Needed: 120,000 hand levers a year, to lock the folding arms of a spraying drone without play. Datum: the lever's pivot; x runs out along the arm, y toward the arm tube.

- Pivot: an M6 screw between two lugs 43 mm apart, with a wave washer pressed to 0.7 mm.
- Catch: a fixed steel pin of 8 mm at x = −32, y = 0, parallel to the pivot. The closed lever draws it toward the pivot and must stay shut under load. Play must be adjustable.
- Tube: its surface is at y = 13 and may serve as a stop.
- A safety pawl, 12 mm wide, snaps over the lever's outer end at x = 120. It needs a face at y = −5 and an edge 11 mm from mid-height.
- A proximity sensor faces the closed lever from x = −47.3, y = −2.5, pointing 34 degrees from x toward y. It needs flat metal at 1 mm.
- Loads: 400 N on the pin, 100 N by hand at the tip.
- Outdoors, wet.

Hook, handle and sensor flag fit in one aluminium die casting that parts at mid-height, so nothing needs a slide. Only the pivot is reamed to 6.1 mm and two M5 holes are tapped.

The hook reaches round the pin from the tube's side. Two set screws in it bear on the pin and take up the play. Their line passes the pivot by 4 degrees, 32 × sin 4° = 2.2 mm, so 400 N on the pin turns the lever shut with 0.9 N m, and a toe rests on the tube.

The hook is 36 mm high and 7.6 mm thick beside the pin, about 12 MPa at 400 N. The shank thins from 7 mm at the hub to 4.5 mm about halfway out, where it is some 23 mm high and the draft leaves 4 mm at its edges; a 100 N pull by hand at the tip bends it there to about 105 MPa, and the casting yields at some 160 MPa.

The end of the lever thins to a flat land under the pawl. A flag on the hook's back is angled 34 degrees, square to the sensor.

CAD program (build123d, mm):

```python
"""Latch lever."""

import math
from collections import namedtuple
from build123d import *

def tan(degrees):
    return math.tan(math.radians(degrees))


ARM_SPREAD = 34
TUBE_D = 50
ROOT_REACH = 46
ROOT_BASE = 7
SOCKET_IN = 21.5
CATCH_Y = -38
CATCH_D = 8
LATCH_X = 32
WAVE_GAP = 0.7
HOOK_HALF = 18
HOOK_SCREW_Z = 12
PAST_CENTRE = 4
SENSOR_Y = -25
SENSOR_OUT = 3.7
SENSOR_GAP = 1
LEVER_HALF, LEVER_LAND = 11, -5  # the lever's tip, where the safety pawl holds it
CUT = Mode.SUBTRACT
ALONG_X = Plane.YZ
Bore = namedtuple("Bore", "place d depth kind pitch lead", defaults=["drill", None, 0])  # kind: drill, ream, tap (through) or blind (tapped); lead: chamfer
PITCH = {3: 0.5, 4: 0.7, 5: 0.8, 6: 1, 8: 1.25, 10: 1.5}


def outline(points, r=0):
    """A polygon with rounded corners; a third number on a point is its own radius."""
    with BuildSketch() as sketch:
        Polygon(*[p[:2] for p in points], align=None)
        for p in points:
            if radius := p[2] if len(p) > 2 else r:
                fillet(sketch.vertices().sort_by_distance((*p[:2], 0))[0], radius)
    return sketch.sketch


def pad(sketch, start, stop, draft=0, on=Plane.XY, mode=Mode.ADD):
    """Extrudes a sketch from start to stop along the plane's normal; it narrows by draft on the way."""
    solids = []
    for face in sketch.faces():
        solid = Solid.extrude(Pos(0, 0, start) * face, (0, 0, stop - start))
        if draft:
            sides = [f for f in solid.faces() if abs(f.normal_at().Z) < 0.5]
            solid = solid.draft(sides, Plane((0, 0, start), z_dir=(0, 0, stop - start)), draft)
        solids.append(on * solid)
    return add(solids, mode=mode)


def posts(spots, d, start, stop, draft=0, on=Plane.XY, mode=Mode.ADD):
    """Round bosses or holes of diameter d at start; they narrow by draft toward stop."""
    high, solids = abs(stop - start), []
    for spot in spots:
        base = Plane((*spot, start), z_dir=(0, 0, stop - start))
        solids.append(on * (Solid.make_cone(d / 2, d / 2 - high * tan(draft), high, base) if draft else Solid.make_cylinder(d / 2, high, base)))
    return add(solids, mode=mode)


def post(d, start, stop, draft=0, on=Plane.XY, mode=Mode.ADD):
    return posts([(0, 0)], d, start, stop, draft, on, mode)


def drilled(bores):
    """Cuts machined holes. A blind thread has its core hole three pitches deeper."""
    tools = []
    for place, d, depth, kind, _, lead in bores:
        tools.append(place * Solid.make_cylinder(d / 2, depth + 1, Plane((0, 0, -depth))))
        if lead:
            tools.append(place * Solid.make_cone(d / 2 - 0.1, d / 2 + lead + 0.1, lead + 0.2, Plane((0, 0, -lead - 0.1))))
        if kind == "blind":
            tools.append(place * Solid.make_cylinder((d - PITCH[d]) / 2, 3 * PITCH[d] + 1, Plane((0, 0, -depth - 3 * PITCH[d]))))
    add(tools, mode=CUT)


def point(place, at=(0, 0, 0)):
    return (place * Pos(*at)).position


def sensor_flag():
    """The nose on the back of the hook: with the latch shut its flat stands square before the lock sensor."""
    face = Pos(-LATCH_X, -CATCH_Y, 0) * Rot(0, 0, ARM_SPREAD) * Pos(ROOT_BASE - ROOT_REACH + SENSOR_OUT + SENSOR_GAP, SENSOR_Y, 0)
    return outline([tuple(point(face, corner))[:2] for corner in ((0, -5), (4, -7), (10, 3), (7, 5), (0, 5))], 0.8)


def blank_latch_lever():
    """About its pivot. The hook reaches round the catch pin from inside, the toe lies on the arm tube, and the tip goes under the safety pawl."""
    hook, toe, land = -LATCH_X - CATCH_D / 2 - 0.5, -CATCH_Y - TUBE_D / 2, LEVER_LAND
    shape = outline([(hook, -6, 1), (hook, 4.3, 3), (-24, 4.3, 5), (-8, -3.5, 6), (60, -3.5, 20), (92, 1, 10), (105, land, 5), (135, land, 1),
                     (135, land + 2.6, 1), (126, land + 4, 5), (106, land + 4, 3), (102, 2, 2), (102, toe, 1), (96, toe, 1), (93, 5.6, 3), (60, 1, 20), (8, 3.5, 5), (-5, 4, 5),
                     (-22, 11.3, 8), (hook - 7.5, 13, 2), (hook - 7.5, -6, 3)])
    with BuildPart() as part:
        for up, hub in ((1, SOCKET_IN - WAVE_GAP), (-1, SOCKET_IN)):
            pad(shape, 0, up * HOOK_HALF, 1.2)
            pad(sensor_flag(), 0, up * 4.2, 1.2)
            pad(outline([(14, up * (HOOK_HALF + 1)), (70, up * LEVER_HALF), (140, up * LEVER_HALF), (140, up * (HOOK_HALF + 1))]), -20, 20, on=Plane.XZ, mode=CUT)
            post(12, 0, up * hub, 1.5)
            post(4.8, 0, up * hub, -1.2, mode=CUT)
            posts([(hook - 3.5, 8.6)], 2.4, 0, up * HOOK_HALF, -1.5, mode=CUT)
    return part.part


HOOK_SCREWS = [Pos(-LATCH_X, 0, z) * Rot(0, 0, 180 + PAST_CENTRE) * Location(ALONG_X) * Pos(0, 0, CATCH_D / 2 + 8) for z in (HOOK_SCREW_Z, -HOOK_SCREW_Z)]


def bores_latch_lever():
    return [Bore(Pos(0, 0, SOCKET_IN - WAVE_GAP), 6.1, 2 * SOCKET_IN, "ream"), *(Bore(screw, 5, 8, "tap") for screw in HOOK_SCREWS)]


with BuildPart() as part:
    add(blank_latch_lever())
    drilled(bores_latch_lever())

result = part.part
```
